Two undercarriage members, left and right, hold up a spraying quadcopter of 36 kg, which must stand on a 10° slope with its centre of mass up to 450 mm high and up to 40 mm behind the middle. With the datum on the ground under the craft's middle, each member enters two sockets of 25.6 mm bore at 175 mm to the side and 205 mm to front and rear, from 384 to 419 mm up, with an M4 cross bolt at 400 mm that runs diagonally outward, at 45° between sideways and fore or aft, and is clamped to two crossbars at 250 mm by M4 bolts running roughly fore and aft. A rough landing may put three times the weight, 1,060 N, on one member; it is hosed down daily, and 4,000 are made a year.

One continuous tube makes both legs and the runner, with no joint near the ground. I choose 6061 tube, 25.4 x 1.5 mm, which slides into the sockets with 0.2 mm to spare. It is bent in the softer T4 temper over a mandrel at 76 mm radius, then aged to T6.

Each leg drops straight to 345 mm, then splays 52 mm outward and 45 mm fore or aft. The runners lie 227 mm from the middle and are flat to 163 mm each way. That allows about 27° sideways and atan((163 − 40)/450) = 15° backward.

In the rough landing each leg takes 530 N. It bends hardest in its lower bend, 76 mm fore or aft of the end of the flat, with 40 N m; over 636 mm³ that is 63 MPa. Should one end of the runner take the whole 1,060 N, this doubles to 81 N m and 127 MPa, still well below the 240 MPa or so at which T6 yields.

Bolt holes are drilled in a jig after bending, because bending would shift them. Two holes in the underside let wash water out.

The part in CadQuery (millimetres):

```python
"""Landing skid."""

import math
import cadquery as cq

CORNER_X, CORNER_Y = 175, 205  # the sockets' axes, from the craft's middle
FRAME_Z = 440  # height above ground from which the sockets are measured
FORK_H = 40
LEG_D, LEG_WALL, LEG_BEND = 25.4, 1.5, 76
SKID_X, SKID_Y, KNEE_Z = 227, 250, 345
LEG_BOLT_Z = -40
BAR_Z = 250
SIDES = (1, -1)

CLEAR_M4 = 4.5

LEG_SEAT = -FORK_H / 2 - 1
LEG_FRONT = [
    cq.Vector(CORNER_X, CORNER_Y, FRAME_Z + LEG_SEAT),
    cq.Vector(CORNER_X, CORNER_Y, KNEE_Z),
    cq.Vector(SKID_X, SKID_Y, LEG_D / 2),
]
LEG_PATH = LEG_FRONT + [cq.Vector(p.x, -p.y, p.z) for p in LEG_FRONT[::-1]]


def tee_plane(front):
    """On a leg at the crossbar's height: x across the craft toward the other member, z along the bolts."""
    knee, foot = (cq.Vector(p.x, front * p.y, p.z) for p in LEG_FRONT[1:])
    down, inward = (foot - knee).normalized(), cq.Vector(-1, 0, 0)
    across = inward - down * inward.dot(down)
    return cq.Plane(knee + down * ((BAR_Z - knee.z) / down.z), across, down.cross(across) * front)


def cross_hole(plane, tube):
    return plane.toWorldCoords((0, 0, tube / 2 + 1)), plane.zDir * -1, CLEAR_M4, tube + 5


LEG_HOLES = [cross_hole(tee_plane(front), LEG_D) for front in SIDES]
LEG_HOLES += [
    cross_hole(cq.Plane((CORNER_X, end * CORNER_Y, FRAME_Z + LEG_BOLT_Z), (0, 0, 1), (1, end, 0)), LEG_D)
    for end in SIDES
]
LEG_HOLES += [
    (cq.Vector(SKID_X, end * SKID_Y / 2, -1), cq.Vector(0, 0, 1), CLEAR_M4, 6) for end in SIDES
]  # drains


def bent_path(path, radius):
    edges = []
    start = path[0]
    for a, b, c in zip(path, path[1:], path[2:]):
        before, after = (b - a).normalized(), (c - b).normalized()
        reach = radius * math.tan(before.getAngle(after) / 2)
        bend_start, bend_end = b - before * reach, b + after * reach
        edges.append(cq.Edge.makeLine(start, bend_start))
        edges.append(cq.Edge.makeTangentArc(bend_start, before, bend_end))
        start = bend_end
    edges.append(cq.Edge.makeLine(start, path[-1]))
    return cq.Wire.assembleEdges(edges)


tube = (
    cq.Workplane("XY", origin=LEG_PATH[0].toTuple())
    .circle(LEG_D / 2)
    .circle(LEG_D / 2 - LEG_WALL)
    .sweep(bent_path(LEG_PATH, LEG_BEND), transition="transformed")
)

for start, way, diameter, depth in LEG_HOLES:
    tube = tube.cut(cq.Workplane(obj=cq.Solid.makeCylinder(diameter / 2, depth, start, way)))

result = tube
```
